A lid is needed for the drive side of a robot's upper arm: 300 a year, washed with 80 °C jets and disinfectant. It must be earthed through its seat and leave no open seam or screw head.

Take the shoulder axis as datum (forward, up). The flat rim it sits on follows arcs joined by straight tangents: radius 65 about (0, 0) and 57 about (0, 345); hollow in front, 100 about (111, 135) and 170 about (181, 200); bowed behind, 256 about (175, 228) and 300 about (216, 97).

M4 threads wait at (3, 106), (15, 274), (-69, 237), (-72, 92), (±46, -27) and (±34, 379). The last two pairs begin 9 and 11 mm below the rim, under the joints' hubs; the others begin at the rim. Under the lid, pulleys 36 mm across rise 9 mm above the rim at (0, 345) and (-41, 165). Screw heads within a 116 mm circle about the shoulder rise 1 mm. The lid may stand 35 mm high.

A domed lid drains and clears the pulleys. It is sand cast in A356, which gives an earthed, paintable shell from a simple pattern.

It stands 22 mm over the rim with a 5 mm wall, so the inside is 17 mm up and clears the pulleys by 8 mm. The sides lean 12 degrees and turn over a 22 mm edge radius, which releases the pattern and leaves nothing for dirt to catch on.

The rim is an 8 mm flange, wide enough to keep its faces if the casting lies 1.5 mm off. An open rebate, 3 mm wide and 1.2 mm deep, takes a gasket that fills the seam. The milled land behind it stays unpainted, so it stops the squeeze and earths the lid.

A relief 118 mm across and 2 mm deep passes the shoulder's screw heads with 1 mm to spare. Eight bosses lean on the nearest wall. Their 8 mm counterbores sink the heads to 6 mm above the rim, leaving depth for sealant on top.

The part in CadQuery (millimetres):

```python
"""Left arm cover. x is forward and z up from the shoulder axis; y is to the left from the arm's middle, so the rim lies at y = 95."""

import math
import cadquery as cq

UPPER_ARM = 345
STOCK = 2  # on cast faces that are machined
LAND_HEIGHT = 6
CLEARANCE = 4.5
COUNTERBORE = 8
L_SCREW_CIRCLE, U_SCREW_CIRCLE = 107, 97
REBATE, REBATE_DEPTH = 3, 1.2
COVER_BOSS = 13


def polar(radius, angle):
    return radius * math.cos(math.radians(angle)), radius * math.sin(math.radians(angle))


def inside_of(circle, angle, inset):
    """A spot that lies inset inside a circle of an outline."""
    x, y, r = circle
    u, v = polar(r - inset, angle)
    return x + u, y + v, angle


CHEEK = [(0, 0, 65), (111, 135, -100), (181, 200, -170), (0, UPPER_ARM, 57), (175, 228, 256), (216, 97, 300)]
ARM_RIM = 95
ARM_HALF_WIDTH = 117
ARM_COVER = (5, 12, 22)  # wall, lean of its sides, edge radius
ARM_COVER_RIM = 8  # a flange, which leaves gasket and land their faces when the sand casting lies 1.5 off
ARM_COVER_RELIEF = (118, 2)  # in that flange, over the heads of the L hub's screws: diameter, depth
SHOULDER_INSET, TOP_INSET = CHEEK[0][2] - L_SCREW_CIRCLE / 2, CHEEK[3][2] - U_SCREW_CIRCLE / 2
FIXING_SEAT = 6  # of the heads, over the rim
ARM_FIXINGS = [  # (x, z, direction of the nearest wall)
    *[inside_of(CHEEK[k], angle, SHOULDER_INSET) for k, angle in ((1, 15), (2, 336), (4, 178), (5, 181))],
    # they pass between a hub's screws, into the cheek
    *[inside_of(CHEEK[0], angle, SHOULDER_INSET) for angle in (210, 330)],
    *[inside_of(CHEEK[3], angle, TOP_INSET) for angle in (45, 135)],
]


def tangents(circles):
    """The straight runs between circles (x, y, radius) that follow each other anticlockwise."""
    runs = []
    for (x0, y0, r0), (x1, y1, r1) in zip(circles, circles[1:] + circles[:1]):
        a = math.atan2(y1 - y0, x1 - x0) - math.acos((r0 - r1) / math.hypot(x1 - x0, y1 - y0))
        runs.append(((x0 + r0 * math.cos(a), y0 + r0 * math.sin(a)), (x1 + r1 * math.cos(a), y1 + r1 * math.sin(a))))
    return runs


def side_view(y):
    """The plane at y in which a link's (x, z) are drawn; it looks to the right."""
    return cq.Workplane("XZ", origin=(0, y, 0))


def outline(circles, y, inset=0.0):
    """The closed wire that wraps those circles, in the side view at y."""
    runs = tangents([(x, z, r - inset) for x, z, r in circles])
    wire = side_view(y).moveTo(*runs[0][0])
    for (_, b), (c, _) in zip(runs, runs[1:] + runs[:1]):
        wire = wire.lineTo(*b).tangentArcPoint(c, relative=False)
    return wire.close()


def drafted(circles, y, height, lean, inset=0.0):
    """A block from y to the left, whose sides lean inward."""
    top_inset = inset + height * math.tan(math.radians(lean))
    wires = [outline(circles, y, inset).val(), outline(circles, y + height, top_inset).val()]
    return cq.Workplane(obj=cq.Solid.makeLoft(wires, True))


def arm_dome(inset):
    _, lean, radius = ARM_COVER
    start = ARM_RIM - STOCK
    return (
        drafted(CHEEK, start, ARM_HALF_WIDTH - inset - start, lean, inset - STOCK * math.tan(math.radians(lean)))
        .faces(">Y").edges().fillet(radius - inset)
    )


def arm_cover_room():
    start = ARM_RIM - STOCK
    room = arm_dome(ARM_COVER[0]).intersect(drafted(CHEEK, start, ARM_HALF_WIDTH - start, 2, ARM_COVER_RIM))
    # a boss for each screw, leaning on the nearest wall
    for x, z, angle in ARM_FIXINGS:
        u, v = polar(16, angle)
        boss = [(x, z, COVER_BOSS / 2), (x + u, z + v, COVER_BOSS / 2)]
        room = room.cut(drafted(boss, start, ARM_HALF_WIDTH - ARM_RIM, -2))
    return room


cover = arm_dome(0).cut(arm_cover_room())

# machined rim, and the relief in it
cover = cover.cut(
    cq.Workplane("XY").box(180, LAND_HEIGHT, 500).translate((-10, ARM_RIM - LAND_HEIGHT / 2, UPPER_ARM / 2))
)
relief_d, relief_depth = ARM_COVER_RELIEF
cover = cover.cut(side_view(ARM_RIM + relief_depth).circle(relief_d / 2).extrude(LAND_HEIGHT))

# the step for the gasket round the rim
cover = cover.cut(
    outline(CHEEK, ARM_RIM, -2).extrude(REBATE_DEPTH, both=True)
    .cut(outline(CHEEK, ARM_RIM, REBATE).extrude(REBATE_DEPTH, both=True))
)

# the counterbores and the holes under them
spots = [(x, z) for x, z, _ in ARM_FIXINGS]
height = ARM_HALF_WIDTH - ARM_RIM
cover = cover.cut(
    side_view(ARM_HALF_WIDTH).pushPoints(spots).circle(COUNTERBORE / 2).extrude(height - FIXING_SEAT)
)
cover = cover.cut(side_view(ARM_HALF_WIDTH).pushPoints(spots).circle(CLEARANCE / 2).extrude(height))

result = cover
```
